Each ear of a toy astronaut ends in a glowing blue cap, and this is that cap. It should sparkle, and its top shouldn't stay dark.

Take the seat in the ear collar as datum. The recess is 22.3 mm across and 2.4 mm deep, with an opening of about 9.7 mm in the middle of its floor. A 3 mm lamp points outward on the axis, its tip 1.4 mm below the seat.

The cap is bonded in. Children will pick at it, so it has to withstand a pull of 90 N and leave no sharp edge. It may stand up to 8 mm out of the collar. Indoor use; 200,000 a year.

Translucent blue polycarbonate lets the light through and doesn't splinter when a child bites or drops it. It is injection moulded in a polished cavity.

A 22 mm skirt fills the 2.4 mm recess, and the dome rises 6.4 mm above it, so no edge can be gripped. The skirt bonds over π × 22 × 2.1 = 145 mm², which makes 90 N only 0.6 MPa.

The wall is 1.4 mm. A tube, 5.4 mm outside and 3.4 mm inside, leads light from above the lamp to the top. It hangs from the dome and ends 1.4 mm above the seat, clear of the lamp.

For the sparkle, 44 shallow dimples stand in four rings. They are 0.25 mm deep, which leaves 1.15 mm of wall and nothing sharp to the touch.

CAD program (CadQuery, mm):

```python
"""Ear dome. Its skirt stands on z = 0."""

import math
import cadquery as cq

THIN = 1.4  # the dome's wall, and the collar's floor under the skirt
DRAFT = 0.7  # degrees
LEAD_IN = 0.3
COLLAR_H = 3.8
DOME_D, DOME_H = 22, 6.4
DOME_TUBE = (5.4, 3.4)  # it leads the lamp's light to the top of the dome: outside and inside
DOME_FACETS = ((8, 3), (21, 9), (35, 14), (49, 18))  # degrees from the pole, count
FACET_R, FACET_DEPTH = 1.6, 0.25


def lean(height, angle=DRAFT):
    return abs(height) * math.tan(math.radians(angle))


def polar(radius, degrees, about=(0, 0)):
    return about[0] + radius * math.cos(math.radians(degrees)), about[1] + radius * math.sin(math.radians(degrees))


r, skirt = DOME_D / 2, COLLAR_H - THIN
sphere = (r * r + DOME_H * DOME_H) / (2 * DOME_H)
centre = (0, skirt + DOME_H - sphere)
inner = sphere - THIN
foot = (r - THIN, centre[1] + math.sqrt(inner ** 2 - (r - THIN) ** 2))
(outside, inside), top = (d / 2 for d in DOME_TUBE), skirt + DOME_H - THIN

dome = (
    cq.Workplane("XZ")
    .moveTo(0, skirt + DOME_H)
    .threePointArc(polar(sphere, 60, centre), (r, skirt))
    .lineTo(r, LEAD_IN)
    .lineTo(r - LEAD_IN, 0)
    .lineTo(r - THIN, 0)
    .lineTo(*foot)
    .threePointArc(polar(inner, 60, centre), (0, top))
    .close()
    .revolve(360, (0, 0, 0), (0, 1, 0))
)
tube = (
    cq.Workplane("XZ")
    .polyline([(inside, THIN), (outside, THIN), (outside + lean(top), top), (inside - lean(top), top)])
    .close()
    .revolve(360, (0, 0, 0), (0, 1, 0))
)
dome = dome.union(tube)

for tilt, count in DOME_FACETS:
    out, up = polar(sphere + FACET_R - FACET_DEPTH, 90 - tilt, centre)
    facet = cq.Workplane("XZ", origin=(out, 0, up)).sphere(FACET_R)
    for i in range(count):
        dome = dome.cut(facet.rotate((0, 0, 0), (0, 0, 1), (i + 0.5) * 360 / count))

result = dome
```
